Under each bracket of a vacuum lifter a suction pad hangs on four M12 bolts, and this plate, 800 a year, is the bracket's floor. Measured from its middle, a tube 75 square with 6 mm corners stands on it; the bolts run at the corners of a 100 mm square, in bushes with a 16 mm press seat 7 long and an 18 mm shoulder against the underside, and round each bolt a spring seat 30 across presses on the top; on one side a hose 16 thick rises with its axis 86 out, and can lean inward once the arms are moved. The pad pulls with 1226 N, 307 N at each bolt, and the plate must not let go at three times that.

Four bolts outside a central tube ask for a flat plate that reaches past the tube's corners. I cut it by laser from 8 mm S235. The bush seats are drilled and reamed to 16 after welding, so that heat can't pull them out of line.

It is 130 square with corners of 15, which makes each corner concentric with a bolt and just as large as the 30 mm spring seat. The 8 mm thickness takes the 7 mm press seat and keeps the bush 1 below the top, where the spring seat must lie flat.

Each bolt sits about 20 outside the tube's corner. Beside the notch, where the section is smallest, that gives 307 N × 20 mm / 630 mm³ = 10 MPa, or 30 at three times the load.

The notch, 50 wide and 20 deep, widens the gap to the upright hose from 13 to 33. The welded bracket is zinc plated, and an 8 mm hole in the middle drains its tube afterwards.

The part in OpenSCAD (millimetres):

```openscad
// Bracket plate. The pad's hose passes the notch at +x.

$fn = 96;
eps = 0.01;

drain_d = 8;  // vents a welded hollow and drains the baths
bolt_square = 100;
bush_hole = 16;
bracket_plate = 130;
bracket_t = 8;
notch_w = 50;
notch_depth = 20;
notch_r = 8;

function corners(dx, dy, about = [0, 0]) =
    [for (i = [-1, 1], j = [-1, 1]) about + [i * dx / 2, j * dy / 2]];

module holes(d, places) {
    for (p = places)
        translate([p[0], p[1], -eps])
            cylinder(d = d, h = bracket_t + 2 * eps);
}

module rounded_square(size, r) {
    offset(r = r)
        square(size - 2 * r, center = true);
}

// Notch with rounded inner corners and a mouth that flares into the plate's edge
module notch() {
    edge = bracket_plate / 2;

    hull() {
        for (j = [-1, 1])
            translate([edge - notch_depth + notch_r, j * (notch_w / 2 - notch_r)])
                circle(r = notch_r);
        translate([edge - notch_r, -notch_w / 2])
            square([notch_r + eps, notch_w]);
    }
    difference() {
        translate([edge - notch_r, -notch_w / 2 - notch_r])
            square([notch_r + eps, notch_w + 2 * notch_r]);
        for (j = [-1, 1])
            translate([edge - notch_r, j * (notch_w / 2 + notch_r)])
                circle(r = notch_r);
    }
}

module outline() {
    difference() {
        rounded_square(bracket_plate, (bracket_plate - bolt_square) / 2);
        notch();
    }
}

module plate() {
    difference() {
        linear_extrude(height = bracket_t)
            outline();
        holes(bush_hole, corners(bolt_square, bolt_square));
        holes(drain_d, [[0, 0]]);
    }
}

plate();
```
